A vise body turns on its base about this pin, which keeps it centred while two separate bolts do the clamping. Take the plane where body and base meet as the datum: above it the body has a 16 mm hole, and a sliding nut passes 9.5 mm up; below it the base has a 12 mm bore with 19 mm of depth free. The pin must stay fast in the base and let the body turn by hand with little shake. Cutting forces push the body sideways with up to 2 kN. Cutting fluid may reach the pin. The yearly need is 3,000.

Two diameters do the two jobs. The lower spigot is 12.03 mm, a 0.03 mm press fit in the base, and 14 mm long. The upper journal is 15.95 mm, so the body turns with 0.05 mm of play. The step between them rests on the base and sets the pin's height.

The journal is 9 mm long, which stays 0.5 mm below the passing nut. Less its chamfer, it bears over about 8.2 mm: 2,000 N / (16 × 8.2 mm) = 15 MPa, which is light for C45 steel.

Both diameters are turned in one chucking so that they share an axis, then ground to hold the fits. A 0.8 mm chamfer at each end leads the spigot into its bore and the body over the journal.

The part in CadQuery (millimetres):

```python
"""Pivot."""

import cadquery as cq

PLAY, PRESS = 0.05, 0.03  # sliding and running fits, press fits
PIVOT_D, PIVOT_H, PIVOT_CHAMFER, SPIGOT_D, SPIGOT_L = 16, 9, 0.8, 12, 14

spigot = cq.Workplane("XY").circle((SPIGOT_D + PRESS) / 2).extrude(-SPIGOT_L)

result = (
    cq.Workplane("XY")
    .circle((PIVOT_D - PLAY) / 2)
    .extrude(PIVOT_H)
    .union(spigot)
    .faces("<Z or >Z")
    .edges()
    .chamfer(PIVOT_CHAMFER)
)
```
